Embroidery cloth has to be fastened to a wooden roller without stitches, and taken off again with a fingernail. This part does it, five to a roller, along the 400 mm between two side bars.

Taking the roller's axis as datum: the roller is 20 mm across. Two shallow grooves run its full length, 0.9 deep with a 4 mm radius. They lie 95 degrees either way from the side on which the part is pushed.

Cloth of 0.4 to 0.6 mm lies between the part and the roller. It is up to 350 mm wide and is pulled with 50 N in all. The parts together should cover at least 90% of the roller, so that the cloth is held evenly. They must not snag it.

With two rollers in each stand, that comes to 30,000 a year.

A C-shaped spring that wraps more than half the roller stays on by itself. This one wraps 204 degrees, with a 21 bore and a 1 mm wall. Its section is constant, so it is extruded in rigid PVC, sawn to 78 long and tumbled to remove burrs. Five cover 97% of the roller.

Each lip ends in a 3 mm round bead, which slides over the cloth without catching and drops into a groove. The beads stand 17.3 apart at rest. Over 0.4 cloth they spread about 3.3 to pass the roller, and stay 1.6 spread once seated, so they keep pinching. The arms reach 102 degrees, past the grooves at 95, so the beads seat before the back meets the cloth.

I estimate 11 N per lip. Four clips then hold 4 x 2 lips x 2 faces x 11 N x 0.3 = 53 N, and the cloth's wrap adds more. This is to be tested, as is slow relaxation over thick cloth.

CAD program (CadQuery, mm):

```python
"""Clip. A C with a bead on each lip, which leads it over the roller and drops into a groove before the back meets the cloth.

The origin is on the C's own axis, with the back toward +X. Once the beads are seated, this axis stands about 1 mm from the roller's, toward the back.
"""

import math

import cadquery as cq

CLIP_L = 78
CLIP_BORE, CLIP_WALL, LIP_ANGLE = 21, 1, 102  # the arms reach the grooves over cloth up to 0.8 thick
BEAD_D, BEAD_RING = 3, 20.8  # drawn unsprung: over the cloth the beads stand 1.6 further apart and press with 11 N

r_in = CLIP_BORE / 2
r_out = r_in + CLIP_WALL
c, s = math.cos(math.radians(LIP_ANGLE)), math.sin(math.radians(LIP_ANGLE))

# the square ends of the back lie inside the beads
back = (
    cq.Workplane("XY")
    .moveTo(r_in * c, -r_in * s)
    .lineTo(r_out * c, -r_out * s)
    .threePointArc((r_out, 0), (r_out * c, r_out * s))
    .lineTo(r_in * c, r_in * s)
    .threePointArc((r_in, 0), (r_in * c, -r_in * s))
    .close()
    .extrude(CLIP_L / 2, both=True)
)

beads = (
    cq.Workplane("XY")
    .polarArray(BEAD_RING / 2, -LIP_ANGLE, 2 * LIP_ANGLE, 2)
    .circle(BEAD_D / 2)
    .extrude(CLIP_L / 2, both=True)
)

result = back.union(beads)
```
